- Carries the upright shaft between the two belt stages that turn a robot's tool.
- Datum: shaft axis, tops of the mounting posts at z 0, x toward the tool; mm.
- Posts: four, M5 threads at x ±16, y ±54.
- Shaft: on two 6202 bearings (35 x 15 x 11), at z 2 to 13 and 50 to 61, with a spacer between their outer rings. Both pulleys hang below z 0; a Ø20 hub comes up to the lower bearing.
- The belt toward the tool is endless and has to be drawn taut, by up to 3 mm toward −x.
- Room between neighbours: x −35 to +38.
- The lower bearing takes about 630 N, estimated.
- Dry indoor air. 600 a year.

Both belts pull on the shaft below its bearings, so the bearings must stay in line under a side load. One bore, cut in a single set-up, holds both. That favours one piece milled from 6061 flat bar.

A plate of 52 x 122 x 10 mm sits on the posts and carries an Ø45 boss, 66 mm high, with 5 mm of wall round the bearings. A 2 mm lip at the bottom, open to Ø30, holds the lower bearing and passes the hub. A circlip groove above the upper bearing closes the stack.

The four screw holes are slots, giving 3 mm of travel each way. Two M4 threads run in from the rear edge to the rear slots. Set screws there push against the clamping screws and move the housing back, which tightens the belt evenly on both sides before it is clamped.

The part in CadQuery (millimetres):

```python
"""Intermediate housing. The tops of the posts, z 0 in the brief, lie at z 310 here; x and y are the same."""

import cadquery as cq


def both_sides(xs, y):
    return [(x, side * y) for side in (1, -1) for x in xs]


CLEAR = {3: 3.4, 4: 4.5, 5: 5.5, 6: 6.6, 8: 9}
LEAD_IN = 0.5
BRIDGE_XS = (-16, 16)
BRIDGE_POST_Y = 54
BRIDGE_Z = 310
SLOT_TRAVEL = 3
BEARING_D = 35
BEARING_W = 11
BEARING_ZS = (312, 360)
BRIDGE_BACK, BRIDGE_FRONT, BRIDGE_Y, BRIDGE_T, BRIDGE_CORNER, BRIDGE_BOSS, BRIDGE_TOP, BRIDGE_LIP = -28, 24, 61, 10, 3, 45, 376, 30
BRIDGE_SLOTS = both_sides(BRIDGE_XS, BRIDGE_POST_Y)
JACK_Z = BRIDGE_Z + BRIDGE_T / 2
CIRCLIP_Z = BEARING_ZS[1] + BEARING_W
CIRCLIP_GROOVE = (37, 1.6)


def rod(d, z0, z1):
    return cq.Workplane("XY", origin=(0, 0, z0)).circle(d / 2).extrude(z1 - z0)


plate = (
    cq.Workplane("XY", origin=((BRIDGE_FRONT + BRIDGE_BACK) / 2, 0, BRIDGE_Z))
    .box(BRIDGE_FRONT - BRIDGE_BACK, 2 * BRIDGE_Y, BRIDGE_T, centered=(True, True, False))
    .edges("|Z")
    .fillet(BRIDGE_CORNER)
)

# A bore with a lead-in at its mouth.
housing = (
    plate.union(rod(BRIDGE_BOSS, BRIDGE_Z, BRIDGE_TOP))
    .cut(rod(BRIDGE_LIP, BRIDGE_Z, BRIDGE_TOP))
    .cut(rod(BEARING_D, BEARING_ZS[0], BRIDGE_TOP))
    .faces(">Z")
    .edges(cq.selectors.RadiusNthSelector(0))
    .chamfer(LEAD_IN)
    .cut(rod(CIRCLIP_GROOVE[0], CIRCLIP_Z, CIRCLIP_Z + CIRCLIP_GROOVE[1]))
)

slots = (
    cq.Workplane("XY", origin=(0, 0, BRIDGE_Z))
    .pushPoints(BRIDGE_SLOTS)
    .slot2D(CLEAR[5] + 2 * SLOT_TRAVEL, CLEAR[5])
    .extrude(BRIDGE_T)
)
jack_holes = (
    cq.Workplane("YZ", origin=(BRIDGE_BACK, 0, JACK_Z))
    .pushPoints([(BRIDGE_POST_Y, 0), (-BRIDGE_POST_Y, 0)])
    .circle(4 / 2)
    .extrude(BRIDGE_XS[0] - BRIDGE_BACK)
)

result = housing.cut(slots).cut(jack_holes)
```
